Forty-two magnets are bonded inside a steel ring of 83.4 mm bore, and neighbours pull each other sideways until the adhesive cures. Design the part that sets their height and even spacing and then stays in the motor. Take z = 0 as the plane the magnets stand on; the steel ring has a stop lip at z = −2.2. Each magnet is 18 mm high, 4.9 mm wide and 1.7 mm thick, lies between radii 39.96 and 41.66 mm, and is pushed in from above. A stator of 39.5 mm radius sits inside, so nothing may stand inward of the magnets. The part must not disturb the magnetic field. One goes into each motor, 30,000 a year.

It must be non-magnetic, stiff in thin sections and accurate in 42 places at once. That suits an injection moulding in PA6-GF30.

A ring 2.2 mm high fills the space between lip and magnets and so sets their height. It runs from radius 39.96 to 41.6 mm, level with the magnets' inner faces, which keeps the air gap free.

From it rise 42 teeth. They leave pockets 5.05 mm wide at the foot, 0.15 mm more than a magnet. The pitch at mid-thickness is 6.1 mm, so each tooth is about 1.05 mm thick there.

The teeth are 6 mm high, a third of the magnet. That guides its foot and leaves the rest of the bore to adhesive. Their flanks have 0.58° of draft, and the last 0.8 mm opens by 0.15 mm per side, so a magnet finds its pocket against its neighbours' pull.

The part in build123d (millimetres):

```python
"""Magnet spacer. A ring whose teeth guide the magnets to their places; they stand on z = 0."""

import math
from build123d import *

BELL_Z = 38
POLES = 42
STACK_Z = BELL_Z + 3
BELL_BORE_R = 41.7
BELL_LIP_H = 0.8
MAGNET_W, MAGNET_T, GLUE = 4.9, 1.7, 0.04
MAGNET_OUT_R = BELL_BORE_R - GLUE
MAGNET_IN_R = MAGNET_OUT_R - MAGNET_T
COMB_R, COMB_H, COMB_TOOTH_H = BELL_BORE_R - 0.1, STACK_Z - BELL_Z - BELL_LIP_H, 6
COMB_PLAY, COMB_DRAFT, COMB_LEAD = 0.15, 0.5, (0.15, 0.8)  # each tooth ends in a lead-in


def turned(*profile):
    """A solid about z, from its half section as (radius, z)."""
    with BuildPart() as part:
        with BuildSketch(Plane.XZ):
            Polygon(*profile, align=None)
        revolve(axis=Axis.Z)
    return part.part


lean, half, (lead_w, lead_h) = COMB_TOOTH_H * math.tan(math.radians(COMB_DRAFT)), (MAGNET_W + COMB_PLAY) / 2, COMB_LEAD
flank = [(half, 0), (half + lean, COMB_TOOTH_H - lead_h), (half + lean + lead_w, COMB_TOOTH_H)]
with BuildPart() as spacer:
    add(turned((MAGNET_IN_R, -COMB_H), (COMB_R, -COMB_H), (COMB_R, 0), (COMB_R - 1.2 * lean, COMB_TOOTH_H), (MAGNET_IN_R + 1.2 * lean, COMB_TOOTH_H), (MAGNET_IN_R, 0)))
    with BuildPart(mode=Mode.PRIVATE) as pocket:
        with BuildSketch(Plane.YZ):
            Polygon(*flank, *[(-y, z) for y, z in flank[::-1]], align=None)
        extrude(amount=2 * MAGNET_T, both=True)
    with PolarLocations(MAGNET_IN_R + MAGNET_T / 2, POLES):
        add(pocket.part, mode=Mode.SUBTRACT)

result = spacer.part
```
